At each end of a cooling hoop in a pump's base, the water must turn 90° outward into a hose fitting. One part should serve both ends, although the tube arrives from the left at one and from the right at the other.

Measure from the tube's axis. The tube is stainless, 8 mm outside with a 1 mm wall, and lies level. It enters a pocket in the base through a side wall and stops 4.1 mm inside. The pocket is 20.2 mm wide along the tube and reaches 13 mm inward from the axis. Its roof is 10 mm above the axis, and a lid lies 12 mm below. The base's rim is 30 mm outward, and the fitting must seat beyond it.

The fitting has a G1/4 thread 9 mm long and a hexagon 17 mm across flats. Water comes at up to 4 bar and 2 L/min. With two per pump, we need 600 a year.

Two drilled holes meeting at a right angle do this job, so the part is a 40 mm length sawn from 20 mm square bar. Stainless 304 resists the water and brazes well to the tube.

The 20 mm square gives the fitting's hexagon, 19.6 mm over its corners, a full seat. That face lies 32 mm from the tube's axis, 2 mm outside the rim. The G1/4 thread is 12 mm deep for the fitting's 9 mm and has 3.4 mm of metal around it.

From the port an 8 mm bore runs 3 mm past the tube's axis, so the 6 mm cross hole opens into it over its full width. That hole matches the tube's bore. The tube's socket is 8.1 mm wide and 4 mm deep, leaving 0.05 mm all round for silver braze.

All holes lie at mid-height. Turned over, the same block fits the other end.

CAD program (build123d, mm):

```python
"""Water block. The origin is the mouth of the tube's socket."""

from build123d import *

PITCH = {3: 0.5, 4: 0.7, 5: 0.8, 6: 1, 8: 1.25, 10: 1.5, 12: 1.5, 9.73: 0.907, 13.16: 1.337}
TAP_DEPTH = {3: 7, 4: 11, 5: 12, 6: 14, 8: 16, 10: 18, 12: 11, 9.73: 10, 13.16: 12}
G14 = 13.16
UP, DOWN = (Align.CENTER, Align.CENTER, Align.MIN), (Align.CENTER, Align.CENTER, Align.MAX)
TUBE_D = 8
TUBE_WALL = 1
SOCKET = 4
BLOCK_L, BLOCK_W, BLOCK_H, BLOCK_BACK = 40, 20, 20, 8
BLOCK_FACE = BLOCK_L - BLOCK_BACK
BLOCK_PORT = Pos(BLOCK_FACE, BLOCK_W / 2) * Rot(0, 90, 0)


def drilled(places, d, depth):
    with Locations(*places):
        Cylinder(d / 2, depth, align=DOWN, mode=Mode.SUBTRACT)


def tap_drill(d):
    return round(d - PITCH[d] + 0.001, 1)


def tapped(places, d, depth=None):
    depth = depth or TAP_DEPTH[d]
    drilled(places, d, depth)
    drilled(places, tap_drill(d), depth + 2 * PITCH[d])


with BuildPart() as part:
    with Locations((BLOCK_FACE - BLOCK_L / 2, BLOCK_W / 2)):
        Box(BLOCK_L, BLOCK_W, BLOCK_H)
    tapped([BLOCK_PORT], G14)
    drilled([BLOCK_PORT], TUBE_D, BLOCK_FACE + 3)
    drilled([Rot(90, 0, 0)], TUBE_D + 0.1, SOCKET)
    with Locations(Pos(0, SOCKET) * Rot(-90, 0, 0)):
        Cone(TUBE_D / 2 + 0.05, 0, 0.3 * TUBE_D, align=UP, mode=Mode.SUBTRACT)
    drilled([Rot(90, 0, 0)], TUBE_D - 2 * TUBE_WALL, BLOCK_W / 2)

result = part.part
```
